Inside a robot's shoulder, one piece must hold the servo against its gearbox and carry a circuit board beside it. Take the servo's output centre on its front face as the datum, x along the shaft into the gearbox, y forward, z up; mm.

The servo's body is 24.7 wide (z), runs from y -10.2 to 35 and x -32 to 0, and has M2 threads at z ±10.25, y 8.3 and 29. Its 12-tooth pinion is 17.5 across. The gearbox starts at x 4; it is 71 across, with pilots for 2.9 mm screws at y and z ±26.5, in 7.5 mm bosses on its rim. Three planets, loose on their pins at 18.75 radius, end at x 4.4 and must not slide off.

The board is 30 (x) by 46, centred at x -15.5, its near face at y -18, with holes 23 x 39 apart. Plugs pass through a notch 15 wide and 5 deep in the edge farthest from the gearbox. Servo torque: up to 3.7 N m. 40 a year.

The 4 mm between servo and gearbox fixes the plate's thickness. It is a 71 mm disc with a 19 mm hole for the pinion, and its flat face stands 0.4 mm from the planets, which keeps them on their pins.

For that the servo's M2 heads must not stand out, so they are sunk, with 1.9 mm left under them. A 4 mm deep collar round the servo's body helps the small screws with the 3.7 N m; its far end is open. On to the gearbox the same torque is only about 25 N at each of four corner screws.

The board stands on four 3 mm bosses on a 2.5 mm shelf, which grows from the disc beside the servo. The shelf repeats the board's notch, so plugs pass both.

Disc, collar and shelf point in different directions. Sintered nylon makes them in one piece without supports, and the shelf's screws cut their own threads.

The model, in build123d:

```python
"""Servo plate. x is measured from the robot's middle, so the brief's datum lies at x 104; y and z are the brief's."""

from collections import namedtuple
from functools import cache
from build123d import *

X = Vector(1, 0, 0)
Z = Vector(0, 0, 1)
Fix = namedtuple("Fix", "kind at way grip")  # a screw: its standard, the seat of its head, the way it comes from, the length it clamps
PLAY = 0.2  # round the servo
Servo = namedtuple("Servo", "width nose tail height")
BUS_SERVO = Servo(24.7, 10.2, 35, 32)
SERVO_HOLES = ((-10.25, 8.3), (10.25, 8.3), (-10.25, 29), (10.25, 29))  # STS series: M2, in both faces
JOINT_BOARD, JOINT_BOARD_HOLES = (30, 46), ((-11.5, 19.5), (11.5, -19.5), (-11.5, -19.5), (11.5, 19.5))
BOARD_THICK, SHOULDER_NOTCH = 1.6, (15, 5, 1.5)  # the notch passes the plugs: wide, deep, corner radius
PLATE_X = 104
RING_X = 108
GEARBOX_R = 35.5
EAR = 26.5
PLATE_SCREWS = [Fix("TAPPING 2.9x13", (PLATE_X, a * EAR, b * EAR), -X, 4) for a in (-1, 1) for b in (-1, 1)]
PITCH_SERVO = Pos(PLATE_X, 0, 0) * Rot(0, 90, 0)
SUNK_SERVO_SCREWS = [Fix("ISO4762 M2x6", (x, y, 1.9), Z, 1.9) for x, y in SERVO_HOLES]
SHELF = Pos(PLATE_X - 15.5, -18, 0) * Rot(90, 0, 0)
BOARD_SCREWS = [Fix("TAPPING 2.2x6.5", (x, y, BOARD_THICK), Z, BOARD_THICK) for x, y in JOINT_BOARD_HOLES[:2]]


def spot(axis, h, u=0, v=0):
    """The point h along an axis, at u, v on the other two, in the order x, y, z."""
    return Vector({"x": (h, u, v), "y": (u, h, v), "z": (u, v, h)}[axis])


def turned(axis, profile, u=0, v=0):
    """A solid of revolution from its (radius, height) corners."""
    face = Face(Wire.make_polygon([spot(axis, h, u + r, v) for r, h in profile]))
    return Solid.revolve(face, 360, Axis(spot(axis, 0, u, v), spot(axis, 1)))


def rod(axis, d, a, b, u=0, v=0):
    return Solid.make_cylinder(d / 2, abs(b - a), Plane(spot(axis, min(a, b), u, v), z_dir=spot(axis, 1)))


def prism(axis, a, b, corners, r=0):
    """An outline on the other two axes, its corners rounded to r, from a to b."""
    face = Face(Wire.make_polygon([spot(axis, a, u, v) for u, v in corners]))
    return Solid.extrude(face.fillet_2d(r, face.vertices()) if r else face, spot(axis, b - a))


def block(x0, x1, y0, y1, z0, z1, r=0, axis="z"):
    (a, b), (u0, u1), (v0, v1) = {"x": ((x0, x1), (y0, y1), (z0, z1)), "y": ((y0, y1), (x0, x1), (z0, z1)), "z": ((z0, z1), (x0, x1), (y0, y1))}[axis]
    return prism(axis, a, b, [(u0, v0), (u1, v0), (u1, v1), (u0, v1)], r)


def cut(*solids):
    add(list(solids), mode=Mode.SUBTRACT)


HEADS = {"ISO4762": {2: (3.8, 2), 3: (5.5, 3), 4: (7, 4), 5: (8.5, 5), 6: (10, 6)}, "ISO7380-2": {3: (6.9, 1.65), 4: (9.4, 2.2), 5: (11.8, 2.75)},
         "WAFER": {2: (6, 1.3)}, "TAPPING": {2.2: (4.2, 1.8), 2.9: (5.5, 2.4)}}
CLEARANCE = {2: 2.4, 2.2: 2.6, 2.9: 3.3, 3: 3.4, 4: 4.5, 5: 5.5, 6: 6.6}
PILOT = {2.2: 1.7, 2.9: 2.3}
INSERTS = {2: 3, 3: 6, 4: 8}


def screw_sizes(kind):
    """Thread, length, head diameter and head height."""
    family, size = kind.split()
    d, length = map(float, size.lstrip("M").split("x"))
    return (d, length, *HEADS[family][d])


def seat(fix):
    return Plane(fix.at, z_dir=fix.way).location


def holes(fixes, room=30, at=Location()):
    """Clearance holes, counterbored for the head over room."""
    out = []
    for fix in fixes:
        d, _, head, _ = screw_sizes(fix.kind)
        r, end = CLEARANCE[d] / 2, -fix.grip - 0.4
        top = [(0, room), (head / 2 + 0.3, room), (head / 2 + 0.3, 0), (r, 0)] if room else [(0, 0.4), (r, 0.4)]
        out.append(at * seat(fix) * turned("z", [*top, (r, end), (0, end)]))
    return out


def pilots(fixes, at=Location(), past=1):
    """Pilot holes of thread-forming screws, which run on past their tips, or the seats of heat-set inserts."""
    out = []
    for fix in fixes:
        d, length, _, _ = screw_sizes(fix.kind)
        if fix.kind.startswith("TAPPING"):
            shape = [(0, 0.6 - fix.grip), (PILOT[d] / 2, 0.6 - fix.grip), (PILOT[d] / 2, -length - past), (0, -length - past)]
        else:
            floor = -fix.grip - INSERTS[d] - 1.5
            shape = [(0, 0.6 - fix.grip), (d / 2 + 0.5, 0.6 - fix.grip), (d / 2 + 0.5, floor), (0, floor)]
        out.append(at * seat(fix) * turned("z", shape))
    return out


def bosses(fixes, d, a, b, at=Location()):
    """Round bosses along the screws, from a to b, measured out from the heads' seats."""
    return [at * seat(fix) * rod("z", d, a, b) for fix in fixes]


def servo_room(servo, z0, z1, more=PLAY):
    return block(-servo.width / 2 - more, servo.width / 2 + more, -servo.nose - more, servo.tail + more, z0, z1, 3 + more if servo is BUS_SERVO else 0)


def plug_notch(z0, z1):
    """In the shoulder board's frame."""
    (wide, deep, r), edge = SHOULDER_NOTCH, -JOINT_BOARD[0] / 2
    return block(edge - deep, edge + deep, -wide / 2, wide / 2, z0, z1, r)


@cache
def make_servo_plate():
    """Carries the pitch servo and the shoulder board, and keeps the planets on their pins."""
    with BuildPart() as plate:
        add([rod("x", 2 * GEARBOX_R, PLATE_X, RING_X), *bosses(PLATE_SCREWS, 7.5, 0, -4)])
        add(PITCH_SERVO * (servo_room(BUS_SERVO, -4, 0, 2) & block(-20, 20, -20, 30, -4, 0)))
        add(SHELF * block(-15, 16, -22.5, 22.5, -5.5, -3))  # shelf of the board
        add(bosses([BOARD_SCREWS[0]._replace(at=(x, y, BOARD_THICK)) for x, y in JOINT_BOARD_HOLES], 5.5, -BOARD_THICK, -7, SHELF))
        cut(PITCH_SERVO * servo_room(BUS_SERVO, -5, 0), rod("x", 19, PLATE_X, RING_X), *holes(PLATE_SCREWS, 0), *holes(SUNK_SERVO_SCREWS, 5, PITCH_SERVO))
        cut(*pilots([BOARD_SCREWS[0]._replace(at=(x, y, BOARD_THICK)) for x, y in JOINT_BOARD_HOLES], SHELF), SHELF * plug_notch(-5.5, -3))
    return plate.part


result = make_servo_plate()
```
